Closes one end of a spring balancer's tube and joins it to the eye by which the balancer hangs.

1. Tube: steel, 203.2 mm outside, 193.6 mm bore. Its end face is the datum.
2. Eye: cast steel, on the tube's axis. Its joining face is about 50 x 46 mm, with a 38.5 mm socket, 10 mm deep.
3. Both joints are permanent and carry a pull of up to 11 kN along the axis.
4. Inside, a screw head on the moving piston comes to within 19 mm of the tube's end.
5. The tube is otherwise sealed, and the piston's rod pumps air. A breather with an M12 x 1.5 thread and a 17 mm hexagon must fit beside the eye and be reached from outside.
6. Hosed down daily. 200 a year.

Permanent joints between steel parts mean welding, so the head is S355, turned from bar in simple steps.

Each step locates a neighbour before it is welded. A 37.95 mm spigot, 9 mm long, enters the eye's socket without touching its floor. A 193.2 mm spigot, 8 mm long, centres the tube and stays 11 mm clear of the piston's screw. Between them lies a disc of the tube's own diameter, 14 mm thick.

With the inner spigot, the plate is 22 mm thick over nearly its whole width. The pull enters at the middle and leaves at the rim, which gives about 3 x 11,000 / (2π x 22²) x 2.8 = 30 MPa, so the welds are spared much bending.

The breather's thread goes right through at a radius of 70 mm, where its hexagon clears the eye and leaves room for a spanner.

CAD program (FreeCAD, mm):

```python
"""Balancer head. z runs along the axis into the tube, from 0 at the middle of the eye's bearing; the tube's end face lies at z = 99."""

import math
import FreeCAD as App
import Part
from FreeCAD import Vector


def broken(profile):
    """(diameter, z) corners of a turned profile, with the chamfer that a third number asks for."""
    out = []
    for before, corner, after in zip(profile[-1:] + profile[:-1], profile, profile[1:] + profile[:1]):
        if len(corner) == 2:
            out.append(corner)
            continue
        for other in (before, after):
            dr, dz = (other[0] - corner[0]) / 2, other[1] - corner[1]
            share = corner[2] / math.hypot(dr, dz)
            out.append((corner[0] + 2 * dr * share, corner[1] + dz * share))
    return out


def spun(profile):
    points = [Vector(d / 2, 0, z) for d, z in broken(profile)]
    face = Part.Face(Part.makePolygon(points + points[:1]))
    return face.revolve(Vector(0, 0, 0), Vector(0, 0, 1), 360)


EYE_LEN = 85
EYE_SOCKET = 10
ROD_D = 38.1
CAN_D = 203.2
CAN_WALL = 5
CAN_END_T = 14
CAN_SPIGOT = 8
CAN_START, CAN_BORE = EYE_LEN + CAN_END_T, CAN_D - 2 * CAN_WALL + 0.4  # honed
BREATHER_AT = (0, 70)

CAN_HEAD = [
    (0, EYE_LEN - EYE_SOCKET + 1),
    (ROD_D - 0.15, EYE_LEN - EYE_SOCKET + 1, 1),
    (ROD_D - 0.15, EYE_LEN),
    (CAN_D, EYE_LEN, 4),
    (CAN_D, CAN_START),
    (CAN_BORE - 0.4, CAN_START),
    (CAN_BORE - 0.4, CAN_START + CAN_SPIGOT, 1),
    (0, CAN_START + CAN_SPIGOT),
]
BREATHER_THREAD = Part.makeCylinder(12 / 2, CAN_END_T + CAN_SPIGOT, Vector(*BREATHER_AT, EYE_LEN))

result = spun(CAN_HEAD).cut(BREATHER_THREAD)
Part.show(result)
```
